- Job: the end of an air-driven soft leg, which must slide easily over a smooth, dry bench as the leg curls.
- Datum: middle of the leg's tip face, which is 10 mm wide and 16 mm high. The leg narrows toward it by 0.25 mm a millimetre.
- In the middle of that face a hole 4 x 6 mm, with 1 mm corners, goes through a 2.5 mm wall into the air chamber. The foot has to close it against 1.6 bar.
- Motion: the tip tilts from level to 90 degrees downward with the foot on the bench.
- Load: 0.5 N.
- Up to 20 mm is free beyond the tip.
- Twenty a year.

The contact has to travel round the foot through 90 degrees without meeting an edge. A half round of 8 mm radius, centred on the tip face, does that: it is level with the leg's underside when flat and touches at its nose when the leg points down. Its sides carry on the leg's taper, from 10 mm to about 8, and the curved edges are rounded by 0.6 mm so that they don't catch.

Rigid resin slides where rubber would grip. A peg 3.8 x 5.8 x 2.5 mm fills the hole with 0.1 mm of bond a side and has a 0.5 mm lead-in. Air pushes on it with 0.16 MPa x 24 mm² = 3.8 N, which the bonded face round it carries at about 0.03 MPa. The foot is printed peg down, so no support marks the sole.

The model, in build123d:

```python
"""Sliding foot. A half round that carries on the leg's taper; the same shape is made hard to slide, and soft to grip."""

from build123d import *

BOND = 0.1  # glue line
LEAD_IN = 0.5
LEG_LENGTH, LEG_HEIGHT = 62.7, 16
ROOT_WIDTH, TIP_WIDTH = 25.5, 10
TIP_HEIGHT = 15.5
TIP_WALL = 2.5
FOOT_RADIUS, FOOT_EDGE = LEG_HEIGHT / 2, 0.6
PEG_WIDTH, PEG_HEIGHT = 4, 6  # shuts the hole through which the chambers are flushed


def leg_width(s):
    return ROOT_WIDTH + (TIP_WIDTH - ROOT_WIDTH) * s / LEG_LENGTH


with BuildPart() as foot:
    with BuildSketch(Plane.XZ):
        Circle(FOOT_RADIUS)
        split(bisect_by=Plane.YZ)
    extrude(amount=TIP_WIDTH, both=True)
    near, far = TIP_WIDTH / 2, leg_width(LEG_LENGTH + 2 * FOOT_RADIUS) / 2
    with BuildSketch():
        Polygon((0, -near), (2 * FOOT_RADIUS, -far), (2 * FOOT_RADIUS, far), (0, near), align=None)
    extrude(amount=TIP_HEIGHT, both=True, mode=Mode.INTERSECT)
    fillet(foot.edges().filter_by(GeomType.LINE, reverse=True), FOOT_EDGE)
    with BuildSketch(Plane.YZ):
        RectangleRounded(PEG_WIDTH - 2 * BOND, PEG_HEIGHT - 2 * BOND, 1 - BOND)
    extrude(amount=-TIP_WALL)
    chamfer(foot.faces().sort_by(Axis.X)[0].edges(), LEAD_IN)

result = foot.part
```
